A servo releases an exoskeleton's elbow pawl but mustn't carry its load. This bracket holds the pawl in line with the servo. Datum: servo axis and arm's outer face; x rearward, y up, z outward; mm.

- Servo: case 20 wide, top at z 8; boss 12, to z 10, then a 9 mm driver; gear cover 16 wide, from y 12 to 26, also to z 10.
- Pawl bush: bore 16, from z 10.8 to 18.8.
- Arm: rear seat at x 21, shoulder above at y 45.5; M4 inserts at z -13, y -22 and 39.5.
- Pawl peg: 3 mm, tip at z 0, at radius 20, 105° from up toward the rear; it swings 20° upward.
- A spring, 4.7 across and 36.5 free, must press the peg down, and go in last.
- An M6 plunger with a 3 mm pin must hold the peg 7° up.
- Load: 440 N from the pawl, forward and up; 1170 N when it catches an elbow that falls back by a tooth.
- Servo and pawl axes within 0.05.
- Ten a year.

The servo fills the space under the pawl, so the bracket comes from behind: a foot on the arm's rear seat, a rail, and a thin deck over the servo. The load pushes the foot against the seat and up against the shoulder, which spares the two M4 screws the shear; they hold the foot against tipping.

The deck has from z 8.3 to 10.7, just 2.4 mm between servo and pawl. That calls for milled 7075: the catch's 1170 N, acting some 6 mm above the deck's middle, brings it to about 370 of its 500 MPa.

The journal is 15.94 mm outside, for the bush, and bored to 12.1. The bore slips over the servo's boss and so puts both axes in line within 0.05 mm.

The peg moves in a slot 4.2 mm wide and 8 deep. A 5 mm bore from above meets that slot; the spring drops in after the pawl is on, and an M6 set screw closes it. A boss at the rear gives the plunger's thread its length, and aims its pin under the lifted peg.

CAD program (OpenSCAD, mm):

```openscad
// Left pawl bridge.

$fn = 96;
eps = 0.01;

PAWL_HELD = 7;
PAWL_SWING = 20;
LUG_R = 16;
LEAD_IN = 0.3;
KEEL_H = 5;                         // a rib on the upper arm's rear face backs the servo's window
SERVO_L = 40;
SERVO_W = 20;
SERVO_BOSS_D = 12;
PAWL_FOOT = 11;
BRIDGE_GAP = 0.6;
DECK_UNDER = 8.3;
DECK_TOP = 10.7;
DECK_R = 10.5;
DECK_REAR = 16.5;
DECK_END = 18;
FOOT_T = 4;
FOOT_TOP = -3;
FOOT_LOW = -19;
FOOT_FROM = -28;
FOOT_TO = 45.5;
RAIL_FRONT = SERVO_W / 2 + BRIDGE_GAP;
BRIDGE_SEAT = LUG_R + KEEL_H;
RAIL_REAR = BRIDGE_SEAT + FOOT_T;
RAIL_LOW = -2.5;
RAIL_TOP = 7.5;
RAIL_FROM = -DECK_R;
RAIL_END = 32;
FOOT_SCREWS = [for (y = [-22, 39.5]) [y, -13]];
FOOT_SCREW_R = 2.25;
FOOT_SINK_R = 4.6;
JOURNAL_D = 16;
JOURNAL_BORE = SERVO_BOSS_D + 0.1;
JOURNAL_TOP = 18.6;
JOURNAL_PLAY = 0.06;
PEG_R = 20;
PEG_ANGLE = 105;
PEG_D = 3;
PEG_L = 18;
PEG_DEPTH = 7;
PEG_SLOT_W = 4.2;
SPRING_X = 19.6;
SPRING_Z = 3;
SPRING_BORE = 5;
SPRING_BORE_DEPTH = 36.5;
SET_SCREW_L = 10;
LATCH_PIN_D = 3;
LATCH_THREAD = 10;
LATCH_SEAT = 32;
LATCH_BOSS_W = 10;
BRIDGE_FILLET = 5.5;

// A point at an angle from straight up toward the rear.
function polar(radius, angle) = [radius * sin(angle), radius * cos(angle)];

LATCH_Y = polar(PEG_R, PEG_ANGLE - PAWL_HELD)[1] - (PEG_D + LATCH_PIN_D) / 2;
LATCH_TAP = LATCH_THREAD + 3.5;
LATCH_DRILL = LATCH_THREAD + 5;

PEG_FOOT = PAWL_FOOT + PEG_DEPTH - PEG_L;
PEG_SLOT_FLOOR = PEG_FOOT - 0.5;

// Rounds the inner corners of a profile.
module fillet_inner(r) {
    offset(r = -r) offset(delta = r) children();
}

module deck_outline() {
    fillet_inner(BRIDGE_FILLET)
        polygon([[0, -DECK_R], [DECK_REAR, -DECK_R], [DECK_REAR, DECK_END],
                 [RAIL_FRONT, DECK_END], [RAIL_FRONT, DECK_R], [0, DECK_R]]);
    circle(DECK_R);
}

// The bridge's rail from so far forward, with the boss for the latch.
module rail_outline(front) {
    boss = RAIL_FROM + LATCH_BOSS_W;
    fillet_inner(BRIDGE_FILLET)
        polygon([[front, RAIL_FROM], [LATCH_SEAT, RAIL_FROM], [LATCH_SEAT, boss],
                 [RAIL_REAR, boss], [RAIL_REAR, RAIL_END], [front, RAIL_END]]);
}

// Takes the pawl's peg through its whole swing, and two degrees more at the lower end and one at the upper.
module peg_slot() {
    hull()
        for (turn = [-2, PAWL_SWING + 1])
            translate([SPRING_X, polar(PEG_R, PEG_ANGLE - turn)[1]])
                circle(d = PEG_SLOT_W);
}

module rail() {
    difference() {
        translate([0, 0, RAIL_LOW])
            linear_extrude(RAIL_TOP - RAIL_LOW) rail_outline(RAIL_FRONT);
        // its ledge lies on the arm's outer face
        translate([-LUG_R, -FOOT_TO, RAIL_LOW - eps])
            cube([2 * LUG_R, 2 * FOOT_TO, -RAIL_LOW + eps]);
    }
}

module foot() {
    translate([BRIDGE_SEAT, 0, 0])
        rotate([90, 0, 90])
            linear_extrude(FOOT_T)
                polygon([[FOOT_FROM, FOOT_LOW], [FOOT_TO, FOOT_LOW], [FOOT_TO, FOOT_TOP],
                         [RAIL_END, FOOT_TOP], [RAIL_END, 0], [RAIL_FROM, 0],
                         [RAIL_FROM, FOOT_TOP], [FOOT_FROM, FOOT_TOP]]);
}

module deck() {
    difference() {
        translate([0, 0, RAIL_TOP - eps])
            linear_extrude(DECK_TOP - RAIL_TOP + eps) deck_outline();
        translate([RAIL_FRONT - SERVO_L, -SERVO_L / 2, 0])
            cube([SERVO_L, SERVO_L, DECK_UNDER]);
    }
}

module journal() {
    r = (JOURNAL_D - JOURNAL_PLAY) / 2;
    rotate_extrude()
        polygon([[0, DECK_TOP - eps], [r, DECK_TOP - eps], [r, JOURNAL_TOP - LEAD_IN],
                 [r - LEAD_IN, JOURNAL_TOP], [0, JOURNAL_TOP]]);
}

module journal_bore() {
    bore = JOURNAL_BORE / 2;
    rotate_extrude()
        polygon([[0, DECK_UNDER - eps], [bore + LEAD_IN + eps, DECK_UNDER - eps],
                 [bore, DECK_UNDER + LEAD_IN], [bore, JOURNAL_TOP + eps], [0, JOURNAL_TOP + eps]]);
}

// A countersunk hole down from z = 0.
module foot_screw_hole() {
    sink = FOOT_SINK_R - FOOT_SCREW_R;
    translate([0, 0, -FOOT_T - eps])
        cylinder(r = FOOT_SCREW_R, h = FOOT_T + 2 * eps);
    translate([0, 0, -sink])
        cylinder(r1 = FOOT_SCREW_R, r2 = FOOT_SINK_R + eps, h = sink + eps);
}

module left_pawl_bridge() {
    difference() {
        union() {
            rail();
            foot();
            deck();
            journal();
        }
        journal_bore();
        translate([0, 0, PEG_SLOT_FLOOR])
            linear_extrude(RAIL_TOP - PEG_SLOT_FLOOR + eps) peg_slot();

        // the spring's bore, tapped M6
        translate([SPRING_X, RAIL_END + eps, SPRING_Z])
            rotate([90, 0, 0]) {
                cylinder(d = SPRING_BORE, h = SPRING_BORE_DEPTH + eps);
                cylinder(r = 3, h = SET_SCREW_L + 2 + eps);
            }

        // tapped M6 for the latch
        translate([LATCH_SEAT + eps, LATCH_Y, SPRING_Z])
            rotate([0, -90, 0]) {
                cylinder(r = 2.5, h = LATCH_DRILL + eps);
                cylinder(r = 3, h = LATCH_TAP + eps);
            }

        for (p = FOOT_SCREWS)
            translate([RAIL_REAR, p[0], p[1]])
                rotate([90, 0, 90]) foot_screw_hole();
    }
}

left_pawl_bridge();
```
